In a push-pull clamp, this piece joins the hand lever to the plunger and carries the whole clamping force.

Datum: plunger pin at (0, 0), lever pin at (16, 0), in mm.
- Both pins are 3.4 mm in diameter and must turn freely.
- It works in a 2.4 mm slot at the plunger, 4 mm deep beyond the pin, and in a fork about 2.25 mm wide at the lever.
- With the clamp pulled back, a fixed lug of 3 mm radius stands at (7.79, 0.77), in the link's own plane. It rises from the −y side. The link must span it without touching.
- With the clamp closed, the lever-pin end lands on a fixed flat face 3.55 mm from that pin's centre, and so stops the lever.
- In that position the lever's closed back runs along the link's +y side, 6.7 mm from the lever pin's centre and 10.2 mm from the plunger pin's. The link must not touch it.
- Load: 450 N between the pins, in either direction.
- Oily workshop air; 200,000 a year.

The lug sits almost on the line between the pins, so the link has to arch over it. A hollow of 4.7 mm radius leaves 0.3 mm of room. The outer edge is a 13 mm arc that clears the lever's back by 0.7 mm. This makes the crown 3.5 mm deep, with its middle 5.8 mm off the pin line.

That offset decides the material. In 2 mm strip, 450 × 5.8 / (2 × 3.5² / 6) gives 640 MPa, plus 65 MPa direct; the tight inner curve takes it to about 850 MPa. Mild steel would bend open. C45 hardened to about 48 HRC carries it.

The lever end has a 3.5 mm radius, to meet the stop face with 0.05 mm for burr and zinc. The plunger end, at 3.15 mm, clears the bottom of its slot. The profile is blanked. The eyes' rings are at most 1.75 mm wide, less than the strip's thickness, so the 3.5 mm holes are drilled, both in one jig. Hardening, zinc and baking follow.

The part in build123d (millimetres):

```python
"""Link. C at the origin, B on x. Eye B lands on the lug's flank in the push lock; the arch spans the lug in the pull lock."""

from math import acos, asin, degrees
from build123d import *

PIVOT_Y = 30.0
STROKE, LINK_L = 16.5, 16.0
PULL_OVER = 11
PIVOT_HOLE = 3.5
FOOT_L = 33.0
LUG_R = FOOT_L - PIVOT_Y
LINK_T, EYE_R, BACK_ARC, HOLLOW_ARC = 2.0, 3.5, 13.0, 4.7
ARCH_ROOM = 0.3  # over the lug in the pull lock, so that the link never pries on the plunger
CRANK = STROKE / 2


def centre_below(p, from_p, q, from_q):
    """The point under the line p-q at these two distances."""
    span = (q - p).length
    return p + (q - p).normalized().rotate(Axis.Z, -degrees(acos((from_p**2 + span**2 - from_q**2) / (2 * from_p * span)))) * from_p


c, b = Vector(0, 0), Vector(LINK_L, 0)
crank = Vector(CRANK, 0).rotate(Axis.Z, -PULL_OVER)
lug = b - crank.rotate(Axis.Z, degrees(asin(-crank.Y / LINK_L)))
hollow = centre_below(lug, HOLLOW_ARC - LUG_R - ARCH_ROOM, b, HOLLOW_ARC + EYE_R)
small_eye = hollow.length - HOLLOW_ARC
back = centre_below(c, BACK_ARC - small_eye, b, BACK_ARC - EYE_R)
with BuildPart() as link:
    with BuildSketch():
        with BuildLine():
            top = RadiusArc(*[back + (eye - back).normalized() * BACK_ARC for eye in (c, b)], BACK_ARC)
            arch = RadiusArc(*[hollow + (eye - hollow).normalized() * HOLLOW_ARC for eye in (c, b)], HOLLOW_ARC)
            ThreePointArc(top @ 0, c - (0, small_eye), arch @ 0)  # the eyes
            ThreePointArc(top @ 1, b - (0, EYE_R), arch @ 1)
        make_face()
        with Locations(c, b):
            Circle(PIVOT_HOLE / 2, mode=Mode.SUBTRACT)
    extrude(amount=LINK_T / 2, both=True)

result = link.part
```
